- A finger presses this cap to switch a small floor robot on and off. It must also show a red or green charge lamp on the board, 20 mm below the panel.
- Heights from the panel's top face, on the hole's axis.
- Hole 12.5 mm, with a collar down to −5.2. The panel is 1.4 thick.
- Under the panel the collar has four slots, 90° apart, 3.8 wide, out to radius 7.6, open downward.
- Switch plunger, 3 × 2.4 mm, top at −6.5; it has its own return spring, needs 3 N, and travels and stops after 2 mm.
- The cap is laid into the upturned panel before the case is closed, and must not fall out afterwards.
- Household dust and skin grease.
- Quantity: 100,000 a year.

The lamps must show through but the board should not, so the cap is moulded in dark smoked polycarbonate.

It is 12 mm across, with 0.25 mm of play all round, and flush with the panel. Its skirt ends at −2.8; after the 2 mm stroke that is −4.8, still inside the collar. The top has a 10 mm dish, 1.2 mm deep, for the finger.

Four ears, 3 mm wide and 1 mm thick, reach to radius 7.2 and run in the slots. They stop under the panel after 0.4 mm of lift, so the cap stays in. Being alike, they let the cap go in any of four ways.

A cross-shaped stem, 4.4 mm wide with 1.1 mm ribs, only rests on the plunger. Nothing has to snap together when the case closes.

The part in FreeCAD (millimetres):

```python
"""Button cap. z is the height above the floor, and the panel's top face lies at DECK_Z = 50."""

import FreeCAD as App
import Part
from FreeCAD import Vector
from math import radians, tan

WALL = 1.4
THIN = 1.2
DRAFT = 0.8
DECK_Z = 50
BUTTON_D = 12
DISH_D = 10
DISH_DEPTH = 1.2
BUTTON_LIFT = 0.4
STEM_W = 4.4
EAR_R = 7.2
EAR_W = 3
EAR_T = 1
BOARD_T = 1.6
BOARD_Z = 28.4
BOARD_TOP = BOARD_Z + BOARD_T
SWITCH_H = 8
PLUNGER_H = 5.5
EAR_Z = DECK_Z - WALL - BUTTON_LIFT - EAR_T


def lean(height, angle=DRAFT):
    """How far a drafted wall moves over that height."""
    return height * tan(radians(angle))


def rounded(x0, x1, y0, y1, z):
    return Part.makePolygon([
        Vector(x0, y0, z),
        Vector(x1, y0, z),
        Vector(x1, y1, z),
        Vector(x0, y1, z),
        Vector(x0, y0, z),
    ])


def drafted(length, width, z0, z1):
    """A centred bar along x, length by width at z0, drawn out to z1 and narrowing by the draft."""
    x, y, d = length / 2, width / 2, lean(abs(z1 - z0))
    root = rounded(-x, x, -y, y, z0)
    end = rounded(-x + d, x - d, -y + d, y - d, z1)
    return Part.makeLoft([root, end], True, True)


def boss(d, z0, z1):
    """A round boss or hole, d across at z0, narrowing toward z1."""
    return Part.makeCone(d / 2, d / 2 - lean(z1 - z0), z1 - z0, Vector(0, 0, z0))


def crossed(bar):
    """The bar and its copy a quarter turn about z."""
    return [bar, bar.rotated(Vector(0, 0, 0), Vector(0, 0, 1), 90)]


def make_button_cap():
    """Dark smoked plastic, which glows red or green over the charge lamps. It floats in its collar and only rests on the switch."""
    r, stem_z = BUTTON_D / 2, BOARD_TOP + SWITCH_H + PLUNGER_H
    dish_r = (DISH_D**2 / 4 + DISH_DEPTH**2) / (2 * DISH_DEPTH)
    cap = Part.makeCone(r, r - 0.05, DECK_Z - EAR_Z, Vector(0, 0, EAR_Z))
    cap = cap.makeFillet(0.3, [e for e in cap.Edges if e.BoundBox.ZMin > DECK_Z - 0.01])
    cap = cap.cut(Part.makeSphere(dish_r, Vector(0, 0, DECK_Z - DISH_DEPTH + dish_r), Vector(0, -1, 0)))
    # Ears that keep it under the panel, hollow and cross-shaped stem
    cap = cap.fuse(crossed(drafted(2 * EAR_R, EAR_W, EAR_Z, EAR_Z + EAR_T))).removeSplitter()
    cap = cap.cut(boss(BUTTON_D - 2 * THIN, EAR_Z, DECK_Z - DISH_DEPTH - THIN))
    cap = cap.fuse(crossed(drafted(STEM_W, 1.1, DECK_Z - 2, stem_z))).removeSplitter()
    return cap


result = make_button_cap()
Part.show(result)
```
